Body of a car's throttle; holds bore, shaft, sensors and valves. 100,000 a year, −40 to 120 °C. Datum: bore centre on manifold face; x right, y back, z up, mm.
- Manifold (x/z): M8 at ±32.5/32.5, −32.5/−32.5, 40.5/−32.5; port 62; idle slot −50…−40/−5…20; pressure tapping 40/18. Duct hose 67.
- Shaft 9.97 along z at y 22, plate 59.93. Bearing 16×5 from z 34; bush 12×12 below z −33; seal 14×3 above z −64.
- Idle valve, face x −59 (y/z): M5 at 11/31, 58/−9; ports 24…30/1…16, 12…21.5/−2…19.5. The face also closes the valve's coolant chamber, 38…48/−2…19.5, at 2 bar.
- Angle sensor, face z 52: spigot 19.8; M4 at x/y 20.8/31.7, −21.8/11.9.
- Face x 53.5 (y/z): 8 mm spigots at 13/21 (pressure), 22/−2.5 (vapour, to bore); M4 17/39, M5 7.5/−16.
- Cable bracket: M5 at 48/18/−55.
- Wiring harness: 5 mm lug at x −45.5…−30, up to z 52.
- Stop screw: M4 at x/z −25/−57, struck with 1.6 kN. At full throttle the lever meets the back of the screw's post, y 29, at x/z −23/−50.
- Two return springs claw over the lower edge.

With this many faces and passages, and 100,000 a year, I die cast the body in A380 and machine only what seals or locates. The die parts in the shaft's plane, and four slides core the side ports and the shaft's bores. The flange is cored from behind to a 6.5 mm floor, which leaves a lower wall for the springs' claws.

Round the plate the bore is finished to 60 mm, with a 62 mm mouth, 11 mm deep, to match the port. Beside the bore the shaft passes lands of 10.2 mm, 0.115 mm clear a side, so little air follows it. Each land is bored with its seat. The bearing's seat is 15.985 mm, a light press, and four stakes hold the ring.

The stop post takes 1.6 kN on a cantilever, so its front sweeps into the flange on an 11 mm radius, cored from behind. A 2 mm deep groove in the manifold face carries vapour round to the bore. A milled shoulder keeps the cable bracket from turning.

The model, in CadQuery:

```python
"""Body."""

import cadquery as cq
from math import cos, radians, sin, tan

X, Y, Z = cq.Vector(1, 0, 0), cq.Vector(0, 1, 0), cq.Vector(0, 0, 1)
PITCH = {3: 0.5, 4: 0.7, 5: 0.8, 6: 1}
STOCK, DRAFT, CORE_DRAFT, LEAD_IN = 0.5, 1, 2, 0.4
BORE, BORE_DEPTH, MOUTH, MOUTH_DEPTH = 60, 36, 62, 11
SHAFT_Y = 22  # the shaft's plane, where the die parts
LENGTH, SPIGOT, SPIGOT_ROOT, HOSE_LAND = 70, 67, 70.2, (54, 66)  # for a 67 mm duct hose
LEFT, RIGHT, TOP, BOTTOM = -59, 53.5, 52, -64  # the faces for idle valve, solenoid and position sensor, and the boss's end
FLANGE = [(-60, 36, 1), (-41.5, 36, 2), (-38.5, 41.5, 6), (-32, 43, 1), (-32, 48.5, 1), (41, 48.5, 2), (41, 29.5, 1), (49.5, 29.5, 1),
          (49.5, -46, 1), (40, -46, 1), (40, -42, 1), (34, -42, 10), (0, -46.5, 100), (-34, -42, 10), (-49.5, -42, 1.5), (-49.5, -25, 4),
          (-56.5, -17.5, 3), (-60, -17, 1)]
BOLTS = [(-32.5, 32.5), (32.5, 32.5), (-32.5, -32.5), (40.5, -32.5)]  # M8, into the manifold
BOLT_HOLE, BOLT_BOSS, BOLT_SEAT = 9.5, 15.5, 30
POCKET = [(-51.5, 22, 3), (-42.5, 22, 3), (-35, 17.5, 2.5), (-38.3, 6, 30), (-38.5, -6, 1.5), (-44, -6.5, 3), (-46, -12, 2.5), (-51.5, -12, 2.5)]
POCKET_DEPTH, PANEL, PANEL_DEPTH = 20, ((-47, -41.5), (-35, -26.5)), 0.6
PORT_X, VACUUM_Z, PURGE_Z, VACUUM_PORT, PURGE_PORT = 40, 18, -2.5, 5.4, 6.6
DIMPLES, DIMPLE, DIMPLE_DEPTH = [(-41, -11.5), (PORT_X, 5)], 6, 3
GROOVE_R, GROOVE_W, GROOVE_DEPTH = 36.2, 4.4, 2
SHAFT_BOSS, SHAFT_HOLE, RELIEF_HOLE, LAND_Z = 19, 10.2, 13, 33  # a close land, bored with its seat, seals each side of the bore
BUSH_SEAT = 12
BUSH_MOUTH = -46
BUSH_LEAD = 12.6
SEAL_SEAT = 14
SEAL_W = 3
BEARING_SEAT, BEARING_Z, BEARING_W = 15.985, 34, 5  # N7, for the 688 bearing
RECESS, RECESS_Z, BEARING_BOSS, STAKES = 20, 39.8, 23, 4
POST_FRONT, POST_BACK, STOP_AT, PIN_AT, PIN = 20, 29, (-25, -57), (-48.5, SHAFT_Y, 47), 3.6
LUGS = [  # x, z, and depth before and behind the parting
    ((-32, -21), (-60.8, -38), SHAFT_Y - POST_FRONT, POST_BACK - SHAFT_Y),  # stop post
    ((40.5, 48.5), (-62, -43), 10, 2),  # post for the cable bracket
    ((-60, -54.5), (-8.5, 26.5), 0, 33),  # idle pad
    ((-60, -51), (-15, -1), 0, 42),  # its screw rib
    ((-57, -27), (-2.5, 19.5), 0, 12)]  # idle duct
POST_ROOT = [(4, -41.5), (POST_FRONT, -46, 11), (POST_FRONT, STOP_AT[1]), (SHAFT_Y, -41.5)]  # (y, z); braces the stop post against a snap shut
POST_POCKET, POST_POCKET_DEPTH = ((-28.5, -24.5), (-46, -40)), 10  # cores that root from behind
GUSSET = [(29.5, -40.5, 1), (43, -40.5, 1), (43, -54, 1)]
HARNESS_LUG = [(-45.5, 34, 1), (-45.5, 49, 2), (-30, 52, 1), (-30, 34, 1)]
SENSOR_PAD = [(-29, 0), (-28.5, -18, 6.5), (9, -18, 16.5), (29, 0), (28.5, 16.5, 6.5), (-8, 16.5, 16.5)]  # (x, y) from the shaft
FLOOR = 6.5  # the flange is cored from behind within this outline
CORED = [(-51, 32.5), BOLTS[0], (-28.5, 44.5), (-13.5, 44.5), (-11.8, 38), (-11.8, 10), (11.8, 10), (11.8, 38), (13.5, 44.5), (37.5, 44.5),
         (34.5, 32.5), (36, 14), (46, 14), (46, 4.5), (30, 4.5), (30, -9.5), (41, -9.5), (41, -20), (46, -20), (46, -28), BOLTS[3],
         (32, -38.5), (9.8, -41.5), (9.8, -10), (-9.8, -10), (-9.8, -41.5), (-20.5, -40.5), (-20.5, -37), BOLTS[2], (-41, -38.5),
         (-46, -38.5), (-46, -23.5), (-53.5, -15.5), (-43.5, -15.5), (-42, -9.5), (-25, -3), (-25, 19.8), (-33, 19.8), (-41, 25), (-54, 25)]
PRESSURE_AT = (13, 21)
PRESSURE_SCREW = (17, 39)
PRESSURE_BOSS = 15.5
PURGE_AT = (SHAFT_Y, PURGE_Z)
PURGE_SCREW = (7.5, -16)
PURGE_BOSS = 13.5
SCREW_BOSS = 10
PORT_SEAT = 8
BRACKET_AT, BRACKET_STEP = (48, 18, -55), -45.5  # the cable bracket's pad, and the shoulder that keeps it from turning
SENSOR_TURN = 25
SENSOR_SCREWS = (-24, 23)
IDLE_AT = (-71, 27)
IDLE_SCREWS = [(-16, 31), (31, -9)]
CHAMBERS = {"outlet": ((-15, -5.5), (-2, 19.5), -4), "inlet": ((-3, 3), (1, 16), 3), "coolant": ((11, 21), (-2, 19.5), -4)}  # in the idle valve: y from its axis, z, and floor, which the body doesn't use
PARTING = cq.Plane.XZ(origin=(0, SHAFT_Y, 0))
AXLE = cq.Location((0, SHAFT_Y, 0))
SENSOR = cq.Location((0, SHAFT_Y, TOP), (0, 0, 1), SENSOR_TURN)
SENSOR_HOLES = [((SENSOR * cq.Location((x, 0, 0))).toTuple()[0], -Z, 4, 9) for x in SENSOR_SCREWS]
IDLE_HOLES = [((LEFT, IDLE_AT[1] + y, z), X, 5, 10) for y, z in IDLE_SCREWS]
SIDE_HOLES = [((RIGHT, *PRESSURE_SCREW), -X, 4, 8), ((RIGHT, *PURGE_SCREW), -X, 5, 9), (BRACKET_AT, -X, 5, 11)]
STOP_HOLE = ((STOP_AT[0], POST_BACK, STOP_AT[1]), -Y, 4, 11)
PORT_SEATS = [((RIGHT, *at), -X, PORT_SEAT, 13) for at in (PRESSURE_AT, PURGE_AT)]


def group(*shapes):
    return cq.Workplane().newObject(shapes)


def outline(corners):
    """A face within corners of (u, v) or (u, v, radius)."""
    rounds = []
    for n, (u, v, *radius) in enumerate(corners):
        at, r = cq.Vector(u, v), sum(radius)
        before, after = ((cq.Vector(*corners[m % len(corners)][:2]) - at).normalized() for m in (n - 1, n + 1))
        half = before.getAngle(after) / 2
        reach = r / tan(half)
        middle = at + (before + after).normalized() * (r / sin(half) - r)
        rounds.append((at + before * reach, middle, at + after * reach))
    edges = []
    for (start, middle, end), (following, _, _) in zip(rounds, rounds[1:] + rounds[:1]):
        if (end - start).Length > 1e-6:
            edges.append(cq.Edge.makeThreePointArc(start, middle, end))
        if (following - end).Length > 1e-6:
            edges.append(cq.Edge.makeLine(end, following))
    return cq.Face.makeFromWires(cq.Wire.assembleEdges(edges))


def oblong(us, vs, radius=0):
    return outline([(us[0], vs[0], radius), (us[1], vs[0], radius), (us[1], vs[1], radius), (us[0], vs[1], radius)])


def around(middle, width):
    return middle - width / 2, middle + width / 2


def drafted(face, depth, taper):
    """A face with rounded corners, extruded along Z with sides that lean inward."""
    straight = cq.Solid.extrudeLinear(face, Z * depth)
    lean = abs(depth) * tan(radians(taper))
    near, far = [], []
    for edge in face.outerWire():
        points = [edge.startPoint(), edge.positionAt(0.5), edge.endPoint()]
        curved = edge.geomType() == "CIRCLE"
        if curved:
            centre = edge.arcCenter()
            ways = [(centre - p).normalized() for p in points]
        else:
            ways = [(points[2] - points[0]).cross(Z).normalized()] * 3
        inward = straight.isInside(points[1] + ways[1] * 0.05 + Z * (depth / 2))
        shift = lean if inward else -lean
        ends = [p + way * shift + Z * depth for p, way in zip(points, ways)]
        for edges, (start, middle, end) in ((near, points), (far, ends)):
            edges.append(cq.Edge.makeThreePointArc(start, middle, end) if curved else cq.Edge.makeLine(start, end))
    return cq.Solid.makeLoft([cq.Wire.assembleEdges(near), cq.Wire.assembleEdges(far)], True)


def prism(plane, face, *depths, taper=0, nose=0):
    """A face extruded from a plane by each depth, with draft and a rounded far edge."""
    part = cq.Workplane()
    for depth in filter(None, depths):
        solid = drafted(face, depth, taper) if taper else cq.Solid.extrudeLinear(face, Z * depth)
        if nose:
            solid = cq.Workplane(obj=solid).faces(">Z" if depth > 0 else "<Z").edges().fillet(nose).val()
        part = part.union(group(solid.moved(cq.Location(plane))))
    return part.val()


def turned(*profile):
    """A profile of (r, z), revolved about Z."""
    return cq.Workplane("XZ").polyline(profile).close().revolve(360, (0, 0, 0), (0, 1, 0)).val()


def toward(at, way):
    return cq.Location(cq.Plane(origin=at, normal=way))


def rod(at, way, d, length, taper=0):
    if taper:
        return cq.Solid.makeCone(d / 2, d / 2 - length * tan(radians(taper)), length, cq.Vector(at), way)
    return cq.Solid.makeCylinder(d / 2, length, cq.Vector(at), way)


def ring(bore, outside, width):
    return turned((bore / 2, 0), (outside / 2, 0), (outside / 2, width), (bore / 2, width))


def drilled(at, way, d, depth):
    return turned((0, -1), (d / 2, -1), (d / 2, depth), (0, depth + 0.3 * d)).moved(toward(at, way))


def tapped(at, way, m, depth):
    return drilled(at, way, m - PITCH[m], depth + 2 * PITCH[m]).fuse(rod(at, way, m, depth))


def lead_in(at, way, d):
    return rod(at, way, d + 2 * LEAD_IN, 2 * LEAD_IN, 45)


def air_cores():
    """The bore as cast, and the idle air's pocket."""
    mouth, r, step = MOUTH / 2 - STOCK, BORE / 2 - STOCK, MOUTH_DEPTH - STOCK
    bore = turned((0, -STOCK), (mouth + 0.2, -STOCK), (mouth, step), (r + 0.2, step), (r, SHAFT_Y), (r + 0.2, BORE_DEPTH - 3),
                  (r + 1.1, BORE_DEPTH + 1), (r + 1.7, LENGTH), (0, LENGTH))
    pocket = prism(cq.Plane.XZ(origin=(0, -STOCK, 0)), outline(POCKET), -POCKET_DEPTH - STOCK, taper=1.5, nose=0.8)
    return bore.moved(toward((0, 0, 0), Y)), pocket


def side_cores():
    """Idle ports, shaft bores, seats and lightening pockets as cast, by the way that they open."""
    pad, seat, recess = cq.Plane.YZ(origin=(LEFT - 1, IDLE_AT[1], 0)), BEARING_SEAT / 2, RECESS / 2
    return {
        "-X": [*(prism(pad, oblong(*CHAMBERS[port][:2], 2), reach, taper=CORE_DRAFT) for port, reach in (("outlet", 11), ("inlet", 39))),
               *(rod(cq.Vector(at) - X, way, m - 1.2, 7, CORE_DRAFT) for at, way, m, _ in IDLE_HOLES)],
        "+X": [rod(at, way, d - 1.2, min(depth, 10), CORE_DRAFT) for at, way, d, depth in PORT_SEATS + SIDE_HOLES[:2]],
        "+Z": [turned((0, BEARING_Z + STOCK), (seat - 0.7, BEARING_Z + STOCK), (seat - 0.4, RECESS_Z + STOCK), (recess - 0.8, RECESS_Z + STOCK),
                      (recess - 0.2, TOP + STOCK), (0, TOP + STOCK)).moved(AXLE),
               prism(cq.Plane.XY(origin=(0, 0, TOP + STOCK)), oblong((-7.5, 6), (5.4, 9.2), 1.5), -18, taper=1.5, nose=0.8)],
        "-Z": [rod((0, SHAFT_Y, BOTTOM - STOCK), Z, RELIEF_HOLE - STOCK, -LAND_Z - 1 - BOTTOM, CORE_DRAFT),
               prism(cq.Plane.XY(origin=(0, 0, -47)), oblong((-7, 7), (4, 9.5), 1.5), 12, taper=CORE_DRAFT, nose=0.8)]}


def rear_pockets():
    area = cq.Face.makeFromWires(cq.Wire.makePolygon([cq.Vector(*p) for p in CORED], close=True))
    circles = [(0, 0, SPIGOT_ROOT / 2 + 0.2), *((x, z, BOLT_BOSS / 2 + 0.2) for x, z in BOLTS)]
    rounds = [cq.Face.makeFromWires(cq.Wire.makeCircle(r, cq.Vector(x, z), Z)) for x, z, r in circles]
    faces = [face.fillet2D(1.2, face.Vertices()) for face in area.cut(*rounds).clean().Faces()]
    return [prism(PARTING, face, SHAFT_Y - FLOOR, taper=CORE_DRAFT, nose=0.6) for face in faces]


def purge_groove():
    """Leads fuel vapour from its port round to the foot of the bore."""
    (inner, outer), (left, right) = around(GROOVE_R, GROOVE_W), around(0.5, GROOVE_W)
    a = inner * cos(radians(-16)), inner * sin(radians(-16))
    b = outer * cos(radians(-18)), outer * sin(radians(-18))
    wire = (
        cq.Workplane()
        .moveTo(*a)
        .lineTo(PORT_X - 2, PURGE_Z + 0.5)
        .lineTo(PORT_X + 1.5, PURGE_Z - 1.5)
        .lineTo(*b)
        .radiusArc((left, -outer), outer)
        .lineTo(left, 2 - BORE / 2)
        .lineTo(right, 2 - BORE / 2)
        .lineTo(right, -inner)
        .radiusArc(a, -inner)
        .close()
        .val()
    )
    face = cq.Face.makeFromWires(wire)
    return face.fillet2D(1, face.Vertices())


def body_casting():
    face = cq.Plane.XZ(origin=(0, -STOCK, 0))
    # flange, spigot and bolt bosses
    body = cq.Workplane(obj=prism(PARTING, outline(FLANGE), SHAFT_Y + STOCK, taper=DRAFT))
    body = body.cut(group(*rear_pockets()))
    body = body.union(group(rod((0, SHAFT_Y, 0), Y, SPIGOT_ROOT, LENGTH - SHAFT_Y, DRAFT)))
    body = body.union(group(*(rod((x, SHAFT_Y, z), Y, BOLT_BOSS, BOLT_SEAT - SHAFT_Y, DRAFT) for x, z in BOLTS)))
    # posts, lugs and the idle pad
    for xs, zs, before, behind in LUGS:
        body = body.union(group(prism(PARTING, oblong(xs, zs, 1), before, -behind, taper=DRAFT)))
    # the stop post sweeps forward into the flange
    root = prism(PARTING, oblong(*LUGS[0][:2], 1), SHAFT_Y, taper=DRAFT)
    body = body.union(group(root.intersect(prism(cq.Plane.YZ(), outline(POST_ROOT), LEFT))))
    body = body.cut(group(prism(cq.Plane.XZ(origin=(0, POST_BACK, 0)), oblong(*POST_POCKET, 1.5), POST_POCKET_DEPTH, taper=CORE_DRAFT, nose=0.8)))
    body = body.union(group(prism(PARTING, outline(GUSSET), 7, taper=DRAFT)))
    body = body.union(group(prism(PARTING, outline(HARNESS_LUG), 2, -3, taper=DRAFT)))
    body = body.union(group(rod(PIN_AT, -Z, PIN, 13)))
    # shaft bosses, and the pad of the position sensor
    bosses = turned((0, BOTTOM - STOCK), (SHAFT_BOSS / 2, BOTTOM - STOCK), (SHAFT_BOSS / 2, 0), (BEARING_BOSS / 2, 0),
                    (BEARING_BOSS / 2, RECESS_Z - 2), (RECESS / 2 + 3.2, TOP - 6), (0, TOP - 6))
    body = body.union(group(bosses.moved(AXLE)))
    pad = prism(PARTING, oblong((-31, 31), (TOP - 7, TOP + STOCK), 1), 19, -19, taper=DRAFT)
    body = body.union(group(pad.intersect(prism(cq.Plane.XY(origin=(0, SHAFT_Y, 0)), outline(SENSOR_PAD), TOP + 1))))
    # bosses of the pressure sensor and the solenoid
    screw_boss = oblong(*(around(v, SCREW_BOSS) for v in PRESSURE_SCREW), 1.5)
    body = body.union(group(prism(cq.Plane.YZ(origin=(38, 0, 0)), screw_boss, RIGHT - 38, taper=DRAFT)))
    for root, at, d, taper in (45, PRESSURE_AT, PRESSURE_BOSS, CORE_DRAFT), (45, PURGE_SCREW, SCREW_BOSS, CORE_DRAFT), (31, PURGE_AT, PURGE_BOSS, DRAFT):
        body = body.union(group(rod((root, *at), X, d, RIGHT - root, taper)))
    # passages and pockets
    body = body.cut(group(*air_cores()))
    for x, z in BOLTS:
        body = body.cut(group(rod((x, -STOCK, z), Y, BOLT_HOLE - 0.4, SHAFT_Y + STOCK, 1.5),
                              rod((x, BOLT_SEAT, z), -Y, BOLT_HOLE - 1, BOLT_SEAT - SHAFT_Y, CORE_DRAFT)))
    body = body.cut(group(prism(face, purge_groove(), -GROOVE_DEPTH - STOCK, taper=5, nose=0.6)))
    body = body.cut(group(prism(face, oblong(*PANEL, 0.8), -PANEL_DEPTH - STOCK, taper=10)))
    body = body.cut(group(rod((PORT_X, -STOCK, VACUUM_Z), Y, VACUUM_PORT, PRESSURE_AT[0] + 6, CORE_DRAFT)))
    body = body.cut(group(*(rod((PORT_X, -STOCK, PURGE_Z), Y, d, depth, CORE_DRAFT)
                            for d, depth in ((PURGE_PORT, GROOVE_DEPTH + 1), (PURGE_PORT - 0.8, PURGE_AT[0] + 2)))))
    for cores in side_cores().values():
        body = body.cut(group(*cores))
    return body


staked = True

top, bottom = (0, SHAFT_Y, TOP), (0, SHAFT_Y, BOTTOM)
faced = cq.Workplane().box(RIGHT - LEFT + 10, LENGTH + 10, TOP - BOTTOM, centered=False).translate((LEFT, 0, BOTTOM))
body = body_casting().intersect(faced)
body = body.cut(group(rod((0, 0, 0), Y, MOUTH, MOUTH_DEPTH), rod((0, 0, 0), Y, BORE, BORE_DEPTH)))
body = body.cut(group(ring(SPIGOT, SPIGOT_ROOT + 2, HOSE_LAND[1] - HOSE_LAND[0]).moved(toward((0, HOSE_LAND[0], 0), Y))))
# seats of the bearing, the bush, the seal and the position sensor
body = body.cut(group(rod(top, -Z, SHAFT_HOLE, TOP - BOTTOM), rod(top, -Z, RELIEF_HOLE, TOP - LAND_Z), rod(top, -Z, BEARING_SEAT, TOP - BEARING_Z)))
body = body.cut(group(rod(top, -Z, RECESS, TOP - RECESS_Z), lead_in((0, SHAFT_Y, RECESS_Z), -Z, BEARING_SEAT)))
body = body.cut(group(rod(bottom, Z, BUSH_SEAT, -LAND_Z - BOTTOM), rod(bottom, Z, RELIEF_HOLE, BUSH_MOUTH - BOTTOM),
                      rod((0, SHAFT_Y, BUSH_MOUTH), Z, BUSH_LEAD, 1, 30)))
body = body.cut(group(rod(bottom, Z, SEAL_SEAT, SEAL_W), lead_in(bottom, Z, SEAL_SEAT), *(lead_in(*seat[:3]) for seat in PORT_SEATS)))
body = body.cut(group(prism(cq.Plane.YZ(origin=(BRACKET_AT[0], 0, 0)), oblong((-1, LENGTH), (BOTTOM, BRACKET_STEP)), 5)))
body = body.cut(group(*(drilled((x, 0, z), Y, BOLT_HOLE, BOLT_SEAT + 1) for x, z in BOLTS)))
body = body.cut(group(*(drilled((x, 0, z), Y, DIMPLE, DIMPLE_DEPTH) for x, z in DIMPLES)))
body = body.cut(group(*(drilled(*hole) for hole in PORT_SEATS)))
body = body.cut(group(*(tapped(*hole) for hole in (*SENSOR_HOLES, *IDLE_HOLES, *SIDE_HOLES, STOP_HOLE))))
if staked:  # lugs over the bearing's outer ring
    stakes = (
        cq.Workplane(origin=(0, SHAFT_Y, BEARING_Z + BEARING_W))
        .polarArray(BEARING_SEAT / 2, 0, 360, STAKES)
        .box(0.8, 2, 0.5, centered=(True, True, False), combine=False)
    )
    dents = (
        cq.Workplane(origin=(0, SHAFT_Y, BEARING_Z + BEARING_W + 0.5))
        .polarArray(BEARING_SEAT / 2 + 0.6, 0, 360, STAKES)
        .box(1, 2, 1, centered=(True, True, False), combine=False)
    )
    body = body.union(stakes).cut(dents)

result = body
```
